- Job: each drone arm has two parallel tubes, 170 mm apart. Near the folding joint two rods cross both tubes to keep them in line and to lock them in their sleeves. This part supports the rods where they pass through one tube.
- Tube: thin-walled, inside a sleeve of 53 mm outside diameter. The sleeve runs on for at least 28 mm to either side of the datum.
- Datum: on the tube's axis, midway between the rods.
- Rods: 8 mm, square to the axis, at ±14 mm along it. On the side away from the other tube each ends in an M5 thread, with a washer of 10 mm. The rods are cut to suit.
- The rods must not squeeze the tube.
- Load: if the tube's own joint lets go, the rods hold 4 kN along it.
- Outdoors; 1,280 a year.

Thin walls alone would let the rods tilt and wear their holes, so the collar gives each rod a long bore on both sides of the tube. A pad rises to 35 mm from the axis on the outer side, and a foot reaches 32 mm on the inner. That is 8.4 and 5.4 mm of extra length beyond the sleeve. The pad is 24 mm wide and flat for the washers; the foot needs only 14 mm.

Between them the ring is 56 mm outside on a 53.2 mm bore. It is only 1.4 mm thick, since it just joins pad and foot and is bonded to the sleeve all round. The collar is 56 mm long, which leaves 14 mm beyond each rod's axis.

The rod holes are 8.2 mm for glue. Rods cut slightly longer than the stack take the washers on their own ends, so tightening the screws doesn't press on the tube.

The constant section suits milling from 6061-T6 bar, with 6 mm inside corners for a stout cutter.

The part in FreeCAD (millimetres):

```python
"""Tie collar."""

import math
import FreeCAD as App
import Part
from FreeCAD import Vector

LEAD_IN = 0.5
BOND = 0.2  # play across a bonded tube seat
INSIDE_R = 6  # milled inside corners
SLEEVE_D = 53
COLLAR_L = 56
COLLAR_D = 56
COLLAR_PAD = (24, 35)
COLLAR_FOOT = (14, 32)
TIE_X = 14
TIE_D = 8
TIE_SEAT = TIE_D + BOND
X = Vector(1, 0, 0)
Z = Vector(0, 0, 1)


def drill(part, points, way, d, depth):
    for p in points:
        part = part.cut(Part.makeCylinder(d / 2, depth, Vector(p), way))
    return part


def lead_in(part, points, way, d):
    for p in points:
        part = part.cut(Part.makeCone(d / 2 + LEAD_IN, d / 2, LEAD_IN, Vector(p), way))
    return part


def seat(part, middle, way, d, length):
    """A bore right through, with a lead-in at both ends."""
    start, end = Vector(middle) - way * (length / 2), Vector(middle) + way * (length / 2)
    part = drill(part, [start], way, d, length)
    part = lead_in(part, [start], way, d)
    return lead_in(part, [end], -way, d)


def inside_corner(width, d, side, up):
    """Start, middle and end of the fillet from a pad's side to the ring."""
    y = width / 2 + INSIDE_R
    reach = d / 2 + INSIDE_R
    centre = Vector(0, side * y, up * math.sqrt(reach**2 - y**2))
    on_side = Vector(0, side * width / 2, centre.z)
    on_ring = centre * (d / 2 / reach)
    way = (on_side + on_ring) * 0.5 - centre
    way.normalize()
    return on_side, centre + way * INSIDE_R, on_ring


def collar_section(outer, inner, d):
    """A ring with a flat pad (width, height) above it, and one below."""
    top = [Vector(0, s * outer[0] / 2, outer[1]) for s in (1, -1)]
    bottom = [Vector(0, s * inner[0] / 2, -inner[1]) for s in (1, -1)]
    edges = [Part.LineSegment(top[1], top[0]).toShape()]

    # right side, downwards
    a, b, c = inside_corner(outer[0], d, 1, 1)
    e, f, g = inside_corner(inner[0], d, 1, -1)
    edges += [
        Part.LineSegment(top[0], a).toShape(),
        Part.Arc(a, b, c).toShape(),
        Part.Arc(c, Vector(0, d / 2, 0), g).toShape(),
        Part.Arc(g, f, e).toShape(),
        Part.LineSegment(e, bottom[0]).toShape(),
        Part.LineSegment(bottom[0], bottom[1]).toShape(),
    ]

    # left side, upwards
    a, b, c = inside_corner(inner[0], d, -1, -1)
    e, f, g = inside_corner(outer[0], d, -1, 1)
    edges += [
        Part.LineSegment(bottom[1], a).toShape(),
        Part.Arc(a, b, c).toShape(),
        Part.Arc(c, Vector(0, -d / 2, 0), g).toShape(),
        Part.Arc(g, f, e).toShape(),
        Part.LineSegment(e, top[1]).toShape(),
    ]
    return Part.Face(Part.Wire(edges))


def make_tie_collar():
    section = collar_section(COLLAR_PAD, COLLAR_FOOT, COLLAR_D)
    collar = section.translated(X * (-COLLAR_L / 2)).extrude(X * COLLAR_L)
    collar = seat(collar, (0, 0, 0), X, SLEEVE_D + BOND, COLLAR_L)
    return drill(collar, [(s * TIE_X, 0, COLLAR_PAD[1]) for s in (1, -1)], -Z, TIE_SEAT, COLLAR_PAD[1] + COLLAR_FOOT[1])


result = make_tie_collar()
Part.show(result)
```
